Design the yoke that joins three upright legs of a transformer core, at top and bottom. The datum is the middle of the line where the coil windows end; "out" means away from the coils.

1. Legs are 90 mm wide, 200 mm apart and 116 mm thick. Their ends will be cut to suit your joint.
2. Peak flux is 0.015 Wb at 60 Hz. Losses and hum must be low.
3. Clamps press both faces from 20 mm out. Their M10 bolts pass at ±256 mm, 45 and 80 mm out.
4. Two M8 bolts in 10 mm insulating tubes pass through the yoke at ±100 mm, 55 mm out.
5. The upper yoke takes a copper earth tab, 20 x 0.5 mm, 40 mm deep from its outer edge, 160 mm off the middle and 8 mm behind the front face.
6. The yoke may reach 110 mm out.
7. The upper one is laid in after the coils.

We need 4,000 a year.

Low loss calls for grain-oriented steel with the grain along the yoke, in thin insulated sheets of 0.3 mm. They are cut to length with mitred ends and stacked to 116 mm.

A height of 90 mm matches the legs. With a stacking factor of 0.96, the flux density is 0.015 / (0.090 × 0.116 × 0.96) = 1.5 T. Across a bolt hole 79.5 mm remains and it rises to 1.7 T, locally.

The ends are cut at 45° and a V notch takes the centre leg, so the flux turns where the grain changes direction. Successive steps shift by 3 mm, over five steps, so each joint is bridged by neighbouring sheets. Sheets can still be laid in from above once the coils are on.

The two holes are 10.5 mm, clear of the 10 mm tubes, and also locate the sheets on pins during stacking. For the earth tab the sheets simply part, over a width of 22 mm. The two that touch it must be scraped bare there, or their insulation may keep the core off earth.

CAD program (FreeCAD, mm):

```python
"""Yoke. Mitred at 45 degrees, with a notch for the centre leg, and stacked on pins in its two bolt holes; the origin is the middle of its outer edge, 90 out from the brief's datum, and z runs toward the coils."""

import FreeCAD as App
import Part
from FreeCAD import Vector

TAB_W, TAB_T = 20, 0.5  # the core's earth tab
TAB_X, TAB_Y, TAB_DEEP = 160, -50, 40  # where it is tucked into the upper yoke
LEG_W, STACK = 90, 116  # the section of legs and yokes
LEG_PITCH = 200
LAP_STEP, LAP_STEPS, BOOKS = 3, 5, 4  # step-lap joints
CORE_W = 2 * LEG_PITCH + LEG_W
CLAMP_GRIP = 70  # how much of the yoke's height a clamp covers
YOKE_BOLT_X, YOKE_HOLE = LEG_PITCH / 2, 10.5  # between the legs
NOTCH_PLAY = 1


def packets():
    """Each packet of laminations as the y of its plane, its thickness and how far it is shifted, so that the joints of neighbours overlap."""
    count = BOOKS * LAP_STEPS  # a step of two sheets is drawn as a thicker packet
    return [((n + 1) * STACK / count - STACK / 2, STACK / count, (n % LAP_STEPS - LAP_STEPS // 2) * LAP_STEP) for n in range(count)]


end, half = CORE_W / 2, LEG_W / 2
outline = [(-end, 0), (end, 0), (end - LEG_W, LEG_W), (half, LEG_W), (0, half), (-half, LEG_W), (LEG_W - end, LEG_W), (-end, 0)]
sheets = []
for y, thickness, shift in packets():
    profile = Part.makePolygon([Vector(x + shift, y, z) for x, z in outline])
    sheets.append(Part.Face(profile).extrude(Vector(0, -thickness, 0)))
yoke = sheets[0].multiFuse(sheets[1:]).removeSplitter()

for x in (-YOKE_BOLT_X, YOKE_BOLT_X):
    yoke = yoke.cut(Part.makeCylinder(YOKE_HOLE / 2, STACK + 2, Vector(x, -STACK / 2 - 1, CLAMP_GRIP / 2), Vector(0, 1, 0)))

# the upper yoke's sheets part round the earth tab; drawn as a slit
slit_w = TAB_W + 2 * NOTCH_PLAY
yoke = yoke.cut(Part.makeBox(slit_w, TAB_T, TAB_DEEP + NOTCH_PLAY, Vector(-TAB_X - slit_w / 2, TAB_Y - TAB_T / 2, 0)))

result = yoke
Part.show(result)
```
